This part carries the right front wheel of a palm-sized radio-controlled kart and steers it up to 35° each way. We need 200 a year.

Measure from the point where the kingpin crosses the wheel's axis. Two fixed plates lie 4.7 mm below and 4.3 mm above it. An M1.6 screw on the kingpin's line reaches 2 mm past each plate.

The wheel turns on an M2 screw in two 2 × 5 × 2.5 mm ball bearings, with a 3 mm spacer clamped between their inner rings. The outer bearing ends 9.4 mm outboard, where the wheel's nose meets it. The screw's 3.8 mm head is on the inboard side.

The steering link pivots 7 mm behind the kingpin, with its top face 2.5 mm below the axis. Its M1.6 screw comes from below and takes a lock nut, 3.2 mm across flats, on top. A stalled servo pushes there with up to 26 N. A dummy brake disc with a 6.7 mm bore sits 3.8 mm outboard.

I start from the bearings. Both seats are 4.98 mm, a light press, in a 7 mm barrel that flares to 7.8 mm behind the disc and steps down to 6.6 mm where the disc goes on. The shoulder between them is 2.7 mm long against the 3 mm spacer. The outer bearing stops on the shoulder and the inner one on the spacer, so tightening the screw doesn't load the balls.

It is printed in PLA on its inboard end, which keeps the seats upright and round. The kingpin post is 8.7 mm tall in the 9 mm gap. Its holes are drilled in line to 1.65 mm, because a printed clearance hole would let the wheel wander.

The arm is 3.6 mm wide and 2 mm thick, with its underside 0.2 mm above the link. A gusset joins it to the barrel and stops 4.4 mm back, clear of the nut. From there 26 N acts on a 2.6 mm lever and gives about 16 MPa in bending. The link is 2.4 mm thick, so its middle lies 2.4 mm below the arm's, and the push also twists the arm by 62 N mm. That is about 18 MPa in shear. With 5 MPa of direct shear it equals about 41 MPa in tension, where solidly printed PLA breaks at about 50 MPa along its layers. But the layers lie along the arm, so the 23 MPa of shear also works between them, where the bond can fail at about 20 MPa. As drawn, the arm may break in a stall. It must be 3 mm thick, with the extra millimetre on top, and the link's screw 8 mm long instead of 6. The shear then falls to about 14 MPa.

CAD program (build123d, mm):

```python
"""Right spindle."""

import math
from build123d import *

WHEEL_D = 19.4                      # over the O-rings
AXLE_Z = WHEEL_D / 2
END_PLAY = 0.3
STEEL_PRESS = 0.02
PILOT_D = 1.3
PIVOT_D = 1.65                      # the holes that turn on a screw are drilled to size and greased
BEARING_D = 5
BEARING_W = 2.5
OUTER_RING_BORE = 4.2
BEARING_SEAT = BEARING_D - STEEL_PRESS
FLOOR_Z = 3
PAD_H = 2
STANDOFF_L = 9
STANDOFF_Z = FLOOR_Z + PAD_H
HORN_Z = 5.2
HORN_T = 1.8
BOW_T = 2
BOW_FOOT = 0.4                      # from the servo's horn up to the bow on it that drives the links; the arm lies level with the bow
BOW_Z = HORN_Z + HORN_T + BOW_FOOT
ARM_L, ARM_T, ARM_GUSSET = 7, BOW_T, 4.4
SPINDLE_W, BARREL_D, STUB_D = 3.6, 7, 6.6
DISC_AT = 3.8
SPINDLE_BEARINGS = (1.4, 6.9)
SPINDLE_END = SPINDLE_BEARINGS[1] + BEARING_W
SPACER_L = SPINDLE_BEARINGS[1] - SPINDLE_BEARINGS[0] - BEARING_W
SPINDLE_SHOULDER = SPACER_L - END_PLAY      # shorter than the spacer, so that the axle screw clamps the inner rings and not the balls


def strip(points, width, radius=0):
    """A round-ended bar along points, bent to radius at the corners."""
    if not radius:
        a, b = (Vector(p) for p in points)
        bar = SlotCenterToCenter((b - a).length, width, rotation=math.degrees(math.atan2(b.Y - a.Y, b.X - a.X)), mode=Mode.PRIVATE)
        return bar.face().moved(Location((a + b) / 2))
    with BuildLine(mode=Mode.PRIVATE) as path:
        FilletPolyline(*points, radius=radius)
    face = Face(path.wire().offset_2d(width / 2))
    return face if face.normal_at().Z > 0 else -face


def panel(xs, ys, radius=0, mode=Mode.ADD):
    """A rectangle between two x and two y, in the current sketch."""
    size = abs(xs[1] - xs[0]), abs(ys[1] - ys[0])
    with BuildSketch(mode=Mode.PRIVATE) as sketch:
        with Locations((sum(xs) / 2, sum(ys) / 2)):
            RectangleRounded(*size, radius) if radius else Rectangle(*size)
    add(sketch.sketch, mode=mode)


def outline(points, mode=Mode.ADD):
    """A polygon through points, in the current sketch."""
    face = Face(Wire.make_polygon([Vector(p) for p in points]))
    add(face if face.normal_at().Z > 0 else -face, mode=mode)


def polar(radius, degrees):
    return Vector(radius * math.cos(math.radians(degrees)), radius * math.sin(math.radians(degrees)))


def make_left_spindle():
    """Bearing barrel, kingpin post and steering arm. Origin: where the kingpin crosses the wheel's axis."""
    inner, seat_r, lead = -SPINDLE_W / 2, BEARING_SEAT / 2, 0.2
    first, second = SPINDLE_BEARINGS
    shoulder = second - SPINDLE_SHOULDER
    with BuildPart() as spindle:
        with BuildSketch():
            outline([(inner, 0), (inner, BARREL_D / 2), (DISC_AT - 0.5, BARREL_D / 2), (DISC_AT, BARREL_D / 2 + 0.4), (DISC_AT, STUB_D / 2), (SPINDLE_END, STUB_D / 2), (SPINDLE_END, 0)])
        revolve(axis=Axis.X)
        with BuildSketch(Plane.XY.offset(STANDOFF_Z + END_PLAY / 2 - AXLE_Z)):
            Circle(SPINDLE_W / 2 - 0.1)
            panel((inner, 0), (0.1 - SPINDLE_W / 2, SPINDLE_W / 2 - 0.1))
        extrude(amount=STANDOFF_L - END_PLAY)
        with BuildSketch(Plane.XY.offset(BOW_Z - AXLE_Z)):
            add(strip([(0, 1), (0, ARM_L)], SPINDLE_W))
            with Locations((0, ARM_L)):
                Circle(PILOT_D / 2, mode=Mode.SUBTRACT)
        extrude(amount=ARM_T)
        with BuildSketch(Plane.YZ):     # a gusset from the barrel to the arm
            outline([(0, BOW_Z + ARM_T - AXLE_Z), (ARM_GUSSET, BOW_Z + ARM_T - AXLE_Z), polar(BARREL_D / 2 - 0.05, 35)])
        extrude(amount=SPINDLE_W / 2, both=True)
        with BuildSketch():             # seats for two MR52 bearings with a shoulder between them
            outline([(inner, 0), (inner, seat_r + lead), (inner + lead, seat_r + 0.05), (first - lead, seat_r + 0.05), (first, seat_r), (shoulder, seat_r),
                     (shoulder, OUTER_RING_BORE / 2 + 0.1), (second, OUTER_RING_BORE / 2 + 0.1), (second, seat_r), (SPINDLE_END - lead, seat_r), (SPINDLE_END, seat_r + lead), (SPINDLE_END, 0)])
        revolve(axis=Axis.X, mode=Mode.SUBTRACT)
        Cylinder(PIVOT_D / 2, 2 * STANDOFF_L, mode=Mode.SUBTRACT)
    return spindle.part


left = make_left_spindle()
with BuildPart() as spindle:
    mirror(left, about=Plane.YZ)

result = spindle.part
```
